On each side of a mower, this link makes the rear lift crank follow the front one, and takes the push of the lift actuator.
- Crank pins: M8 bolts, 358 mm apart, horizontal and square to the link. Separate spacers take the bolts' clamping force.
- Actuator: its rod eye is 24 mm wide and sits 92 mm behind the front pin and 66 mm above the line of the pins. Two welded ears, one on each side of the link, hold it.
- Push or pull: 1,500 N, along the link.
- Room: 42 mm between the crank and the frame's pads, after the crank bush's flange and play, less 12 mm for nuts and bolt ends.
- Outdoors, with grass and dust.
- The yearly need is 600, two per machine.

The actuator pushes 66 mm above the pins, so this link bends as well as pushes: 1,500 N × 66 mm is 99 N m. The pins answer with 278 N each, and the moment peaks at 74 N m just behind the ears.

Square S235 tube, 25 × 25 × 2 mm, has a section modulus of about 1,230 mm³. That gives 60 MPa in bending, plus at most 9 MPa from the push. The cranks run beside the link and take the push 18 mm inboard of the tube's middle, which bends it sideways by up to 27 N m, or 22 MPa more. All three come to 91 MPa at most, against a yield point of 235 MPa.

The 25 mm width also suits the rod eye. Flat ears welded to the tube's two sides stand 25 mm apart and leave the 24 mm eye 1 mm of play, with no joggle or packing. It fits the 30 mm of room as well.

The tube is sawn to 406 mm, which leaves 24 mm beyond each pin. Both 8.4 mm holes are drilled through both walls after sawing, because their spacing keeps the cranks parallel. They lie near the ends, where the upright bending moment from the ears is almost nil. The sideways moment is greatest there, and the holes weaken the walls that carry it, but it gives only about 31 MPa.

The model, in FreeCAD:

```python
"""Tie bar."""

import FreeCAD as App
import Part
from FreeCAD import Vector

BOLT_FIT = 8.4  # close hole for the M8 pivot bolts
RAIL, RAIL_WALL, RAIL_R = 25, 2, 3
PIVOT_Y = (-398, -40)
TIE_END = 24
TIE_SPAN = PIVOT_Y[1] - PIVOT_Y[0]


def bore(piece, places, d, depth):
    """Holes that go in from a plane of the piece in hand."""
    holes = [
        Part.makeCylinder(d / 2, 2 * depth, Vector(-depth, y, z), Vector(1, 0, 0))
        for y, z in places
    ]
    return piece.cut(holes)


def rounded_bar(size, r, start, length):
    bar = Part.makeBox(size[0], length, size[1], Vector(-size[0] / 2, start, -size[1] / 2))
    corners = [e for e in bar.Edges if abs(e.tangentAt(e.FirstParameter).y) > 0.99]
    return bar.makeFillet(r, corners)


def box_tube(size, wall, r, start, length):
    outer = rounded_bar(size, r, start, length)
    inner = rounded_bar((size[0] - 2 * wall, size[1] - 2 * wall), r - wall, start, length)
    return outer.cut(inner)


bar = box_tube((RAIL, RAIL), RAIL_WALL, RAIL_R, -TIE_END, TIE_SPAN + 2 * TIE_END)
bar = bore(bar, [(0, 0), (TIE_SPAN, 0)], BOLT_FIT, RAIL)

result = bar
Part.show(result)
```
